A clear plastic bowl collects water under a compressed air filter. It needs a shell that carries its pressure load, shields people if it cracks, and shows the water. Depths are from the housing's lower face.

- Housing: M50 x 1.5 internal thread, 8.25 mm deep upward from that face, in a bore 10.5 mm deep.
- Bowl: stands in the shell, underside at 109 mm. Outside 44.1 mm at 0 and 40.7 mm at the bottom, edge radius 2.5 mm. It widens to 45.9 mm from 10 mm above the face.
- Load: 16 bar on a 46.2 mm seal, 2,680 N on the shell's floor.
- Drain: an M18 x 1 screw on the axis, reaching 118 mm.
- Water stands between 54.5 and 105.5 mm.
- It must come off with a common spanner.
- Mass matters; indoors.
- 60,000 a year.

Load, shielding and low mass together point to a die-cast aluminium shell. Four slides form the windows; the thread and shoulder are turned, and the drain's cored hole is bored and tapped.

The inside follows the bowl with 0.3 mm of room and tapers at 0.9°, which is also the core's draft. The rim stands 9 mm above the housing's face. The 52 mm outside makes a shoulder against it.

Four windows, 9.5 mm wide, run from 61 to 100 mm depth, so a rising level disappears behind metal 6.5 mm before it reaches its limit. A second row sits above. Between the lower windows about 300 mm² of wall remain. The weakest section is the relief behind the thread, 1.6 mm thick: 2,680/235 = 11 MPa, before tightening.

The floor runs on into a hexagon for a 22 mm spanner, which gives the drain's thread 9.5 mm of length. It measures 21.6 mm across flats at its end, and over its free 4.7 mm the 2° draft widens it to 21.9 mm at the floor. A full 22 mm at the end would make 22.3 mm at the floor; a tight spanner opens only about 22.1 mm and would jam less than 2 mm on.

CAD program (build123d, mm):

```python
"""Guard. Origin: the rim. Its shoulder seats on the body."""

from math import radians, tan
from build123d import *

GUARD_THREAD_D = 50
DRAIN_COLLAR_D = 18
EXTRA_FINE = 1
STOCK = 0.3
GUARD_D = 52
GUARD_SHOULDER = 9
WAIST_FROM, WAIST_TO, WAIST_D, GUARD_END, END_D, END_R, CROWN = 53, 67, 48.6, 121.5, 47.6, 3.5, 1.5
HEX_AF, HEX_END = 21.6, 127.5  # across flats at the free end; draft makes it 21.9 at the floor, for a 22 mm spanner
WINDOWS, WINDOW_W, WINDOW_ROWS = 4, 9.5, ((17, 49), (70, 109))
GUARD_BORE, GUARD_FLOOR, GUARD_NOSE, GUARD_RELIEF, CORE_DRAFT = 45, 118, 0.6, 2.25, 0.9


def section(*corners, plane=Plane.XZ):
    """A closed outline from corners (radius, height); a third number rounds that corner."""
    with BuildSketch() as outline:
        with BuildLine():
            Polyline(*[corner[:2] for corner in corners], close=True)
        make_face()
        for x, y, radius in (corner for corner in corners if len(corner) == 3):
            fillet(outline.vertices().sort_by_distance((x, y, 0))[0], radius)
    return plane * outline.sketch


def hexagon(across_flats, z=0, corner=0, rotation=0):
    with BuildSketch(Plane.XY.offset(z)) as outline:
        RegularPolygon(across_flats / 2, 6, major_radius=False, rotation=rotation)
        if corner:
            fillet(outline.vertices(), corner)
    return outline.sketch


def lean(length, degrees=0.6):
    """How far a drafted wall moves over its length."""
    return length * tan(radians(degrees))


def bore_radius(depth):
    """Inside of the guard at a depth under its rim; the bowl follows it."""
    return GUARD_BORE / 2 - lean(depth, CORE_DRAFT)


def guard_core():
    """The inside of the guard, and the cored lead of the drain's thread."""
    lead = (DRAIN_COLLAR_D - EXTRA_FINE) / 2 - STOCK
    with BuildPart() as core:
        revolve(section((0, STOCK), (bore_radius(-STOCK), STOCK), (bore_radius(GUARD_FLOOR), -GUARD_FLOOR, 2), (lead, -GUARD_FLOOR),
                        (lead - lean(HEX_END - GUARD_FLOOR, 2), -HEX_END), (0, -HEX_END)))
    return core.part


def window_core():
    """One window of each row, toward +X."""
    with BuildPart() as core:
        with BuildSketch(Plane.YZ.offset(GUARD_D / 2 + 1)):
            for start, end in WINDOW_ROWS:
                with Locations((0, -(start + end) / 2)):
                    RectangleRounded(WINDOW_W + 0.4, end - start + 0.4, 1.5)
        extrude(amount=-9, taper=4)
    return core.part


def guard_casting():
    """The guard as it leaves the die, with stock for its rim, thread and shoulder."""
    r, spigot, shoulder = GUARD_D / 2, GUARD_THREAD_D / 2 + STOCK, STOCK - GUARD_SHOULDER
    with BuildPart() as casting:
        revolve(section((0, STOCK), (spigot, STOCK), (spigot + 0.2, shoulder), (r + 0.2, shoulder), (r - 0.2, -WAIST_FROM, 40),
                        (WAIST_D / 2, -WAIST_TO, 40), (END_D / 2, -GUARD_END, END_R), (HEX_AF / 2 - 2, -GUARD_END - CROWN), (0, -GUARD_END - CROWN)))
        extrude(hexagon(HEX_AF, -HEX_END, corner=1, rotation=45), HEX_END - GUARD_END + 1, taper=-2)
        fillet(casting.edges(Select.NEW) + casting.edges().group_by(Axis.Z)[0], 0.6)
        add(guard_core(), mode=Mode.SUBTRACT)
        with PolarLocations(0, WINDOWS):
            add(window_core(), mode=Mode.SUBTRACT)
    return casting.part


thread, root, relief, drain = GUARD_THREAD_D / 2, GUARD_THREAD_D / 2 - 1, GUARD_RELIEF - GUARD_SHOULDER, DRAIN_COLLAR_D / 2
with BuildPart() as guard:
    add(guard_casting())
    revolve(section((0, 0), (root, 0), (root, -GUARD_NOSE), (thread, -GUARD_NOSE - 1), (thread, relief), (root, relief), (root, -GUARD_SHOULDER),
                    (GUARD_D, -GUARD_SHOULDER), (GUARD_D, 1), (0, 1)), mode=Mode.SUBTRACT)  # thread and relief
    revolve(section((0, -GUARD_FLOOR), (drain, -GUARD_FLOOR), (drain, 0.2 - HEX_END), (drain + 0.2, -HEX_END), (0, -HEX_END)), mode=Mode.SUBTRACT)

result = guard.part
```
